The insulated body of an upright refrigerator stands on a machine room with two side walls. This piece closes the body's underside and holds it to those walls. Datum: middle (x), front face (y, backwards), floor (z).

- It lies on the walls' top flanges at z = 438, x = 303 to 343 on each hand. M4 screws come up from below at x = ±315, y = 150, 370 and 590.
- The body's side panels have inner faces at x = ±342.2.
- A front member has its back at y = 0.8, but steps further back beyond x = ±300. The back sheet lies on y = 740. Both are riveted at x = -250, 0 and 250, z = 454, with 3 mm rivets.
- Two 2.4 mm heater cores leave at x = 0, y = 40, through a grommet.
- Foam is poured on top and buries that side.
- About 2 kN of body and food passes down to the two walls.
- Unseen, warm and sometimes damp; 3,000 a year.

Nobody sees or touches this sheet, so galvanised DX51D of 0.8 mm is enough against damp and costs less than stainless. It is laser-cut and folded into a shallow tray.

All four edges turn up 24 mm. The front and rear upstands take the rivets. The side ones stand against the side panels and help to close the foam's cavity. The front and rear upstands span only x = ±298, so the front one stays clear of the front member's stepped ends. Beyond them the floor stops 3 mm short of the body's front face and of the back sheet, which leaves a slot 44 mm long and up to 3 mm wide at each corner. Rising foam would run out there, so each slot is closed with a strip of 50 mm adhesive tape, stuck on from below and folded up round the corner onto the outer faces before the foam is poured. The strips are peeled off once it has set, so that the floor lies bare on the wall flanges and no tape shows in front.

The weight goes straight down at the edges, where the sheet lies flat on the wall flanges, so it hardly has to span.

Foam covers the upper side for good, and no loose nut could be reached there. The six screws therefore get 6 mm holes for closed rivet nuts. A 12 mm hole takes the heater's grommet.

The part in CadQuery (millimetres):

```python
"""Bottom."""

import cadquery as cq

HALF = 343
DEPTH = 740
FACE = HALF - 35  # inner edge of the side panels' front flanges
T = 0.8
RIVET_HOLE = 3.1
GROMMET_HOLE = 12
NUT_D = 6
UNDER = 438
LOW_RIVETS = [(x, UNDER + 16) for x in (-250, 0, 250)]
CHEEK_SCREWS = [(x, y) for x in (315, -315) for y in (150, 370, 590)]
HEATER_EXIT = (0, 40)

rim, x = UNDER + 24, HALF - T


def fold(workplane, left, right, length):
    """Bent sheet with a flange up each side. The inside radius is T."""
    return (
        workplane.moveTo(left, rim)
        .lineTo(left, UNDER + 2 * T)
        .tangentArcPoint((2 * T, -2 * T))
        .lineTo(right - 2 * T, UNDER)
        .tangentArcPoint((2 * T, 2 * T))
        .lineTo(right, rim)
        .lineTo(right - T, rim)
        .lineTo(right - T, UNDER + 2 * T)
        .tangentArcPoint((-T, -T))
        .lineTo(left + 2 * T, UNDER + T)
        .tangentArcPoint((-T, T))
        .lineTo(left + T, rim)
        .close()
        .extrude(length)
    )


width = 2 * FACE - 20
front_back = fold(cq.Workplane("YZ", origin=(-width / 2, 0, 0)), T, DEPTH, width)
# The slots this leaves at the four corners are taped over while the foam is poured
sides = fold(cq.Workplane("XZ", origin=(0, DEPTH - 3, 0)), -x, x, DEPTH - 6)

rivets = (
    cq.Workplane("XZ", origin=(0, DEPTH, 0))
    .pushPoints(LOW_RIVETS)
    .circle(RIVET_HOLE / 2)
    .extrude(DEPTH)
)
floor = cq.Workplane("XY", origin=(0, 0, UNDER))
nuts = floor.pushPoints(CHEEK_SCREWS).circle(NUT_D / 2).extrude(rim - UNDER)
grommet = floor.center(*HEATER_EXIT).circle(GROMMET_HOLE / 2).extrude(rim - UNDER)

result = front_back.union(sides).cut(rivets).cut(nuts).cut(grommet)
```
